- Covers the part of a rover's side through which a suspension pivot's housing sticks out, and keeps snow off that housing.
- Datum: the panel's middle, on the outer face of the frame.
- Frame: two level rails, centrelines 75 mm above and below the datum, 170 mm over their outer edges, with slots for M5 nuts.
- Width available: 60 mm.
- Housing: a fixed 38 mm cylinder, its axis 9 mm above the datum, standing out 17 mm from the frame's face.
- A lever swings ±20° about the same axis; its inner face is 18 mm from the frame's face.
- Snow and slush, down to -10 °C.
- 20 a year.

With a plain plate, the gap round the housing would open right in the corner where snow packs, and meltwater would run through it behind the plate. So the plate grows a collar along the housing, which covers its flank and moves the gap's mouth 13 mm out from the plate. The collar leaves a step of its own, 13 mm high, and snow can still pack there, right beside a moving lever. It is 43 mm outside and 38.6 mm inside, which leaves 0.3 mm of air all round a housing that doesn't move. The collar ends 16 mm from the frame's face: 1 mm short of the housing's end and 2 mm clear of the lever.

The plate is 59.6 x 170 x 3 mm, with four 5.5 mm holes over the rails' slots, 36 mm apart in each row.

PETG printing makes plate and collar in one piece without tooling. The inner face lies on the bed and the collar points up, so nothing overhangs.

The model, in CadQuery:

```python
"""Pivot panel."""

import cadquery as cq

BOTTOM = 149
TOP = 319
HALF_WIDTH, SKIN, SEAM = 195, 3, 0.4
PANEL_SCREWS = (-18, 18)
BAND = (30, 55)  # the gap between the panels where the leads come out
PROFILE = 20
FRAME_Y = HALF_WIDTH - SKIN
LOW_Z, HIGH_Z, MID_Z, HEIGHT = BOTTOM + PROFILE / 2, TOP - PROFILE / 2, (BOTTOM + TOP) / 2, TOP - BOTTOM
ROWS = (LOW_Z - MID_Z, HIGH_Z - MID_Z)
PLAY = 0.3
NOSE = 1
CLEAR = {3: 3.4, 4: 4.5, 5: 5.5, 8: 8.2}  # M8 is for pivots, and fits closely
ROCKER_Z = 243
BARREL = 38
LEVER_T = 10
BAR_REACH = 215
LEVER_Y = BAR_REACH - LEVER_T / 2
MOUNT_OUT = LEVER_Y - NOSE


def panel(width):
    """A side panel on its inner face: x along the body, y up."""
    return (
        cq.Workplane("XY")
        .box(width - SEAM, HEIGHT, SKIN, centered=(True, True, False))
        .faces(">Z").edges().chamfer(SEAM)
        .faces(">Z").workplane(origin=(0, 0, 0))
        .pushPoints([(x, y) for x in PANEL_SCREWS for y in ROWS])
        .hole(CLEAR[5])
    )


def make_pivot_panel():
    pivot, collar = (0, ROCKER_Z - MID_Z), MOUNT_OUT - FRAME_Y - 1
    return (
        panel(2 * BAND[0])
        .faces(">Z").workplane(origin=(*pivot, 0))
        .circle((BARREL + 5) / 2).extrude(collar - SKIN)  # keeps snow off the bearing housing
        .faces(">Z").workplane(origin=(*pivot, 0))
        .hole(BARREL + 2 * PLAY)
    )


result = make_pivot_panel()
```
